- Keeps a small bevel gear at its correct distance from a ball bearing on an upright shaft, in a helicopter's tail drive.
- Shaft: 6 mm, ground, 8,300 rpm. The spacer turns with it.
- Datum: the gear's rear face, a raised land of 8 mm diameter.
- The bearing's inner ring starts 12 mm above that face. The ring measures 6 mm inside and 8.2 mm outside; the spacer must not touch anything beyond it.
- The gear's teeth push it towards the bearing with up to 25 N.
- Fitted by hand over the shaft's end, and removed for service.
- Dry, -10 to 40 °C.
- 100 a year.

Only the length has to be accurate, because it sets how deep the bevel teeth mesh. A plain turned bush, 12 mm long, does this without shims.

The 6.1 mm bore slips over the 6 mm shaft by hand. The 8 mm outside matches the gear's land and stays within the bearing's inner ring, so the spacer cannot rub on the standing outer ring. Chamfers of 0.3 mm on all edges leave an end face 0.35 mm wide, or 7.7 mm². Under 25 N it bears only about 3 MPa, so 6061 aluminium is ample and quick to turn.

The part in FreeCAD (millimetres):

```python
"""Mitre spacer."""

import FreeCAD as App
import Part
from FreeCAD import Vector

BOOM_Z = 194
EDGE = 0.3
SHAFT_BEARING = (6, 13, 5)
BLOCK_T = 9
BLOCK_Z = (120, 172, 222)
COUNTER_TOP = BLOCK_Z[2] + BLOCK_T
MITRE_BACK = 20
MITRE_GAP = COUNTER_TOP - SHAFT_BEARING[2] - BOOM_Z - MITRE_BACK
MITRE_SPACER = ([(8, MITRE_GAP)], [(6.1, MITRE_GAP)])  # sets the upright gear's mounting distance from the top bearing


[(outer_d, length)], [(bore_d, bore_length)] = MITRE_SPACER

piece = Part.makeCylinder(outer_d / 2, length).cut(Part.makeCylinder(bore_d / 2, bore_length))

# Both rims at each end
rims = [e for e in piece.Edges if isinstance(e.Curve, Part.Circle)]
piece = piece.makeChamfer(EDGE, rims)

result = piece
Part.show(result)
```
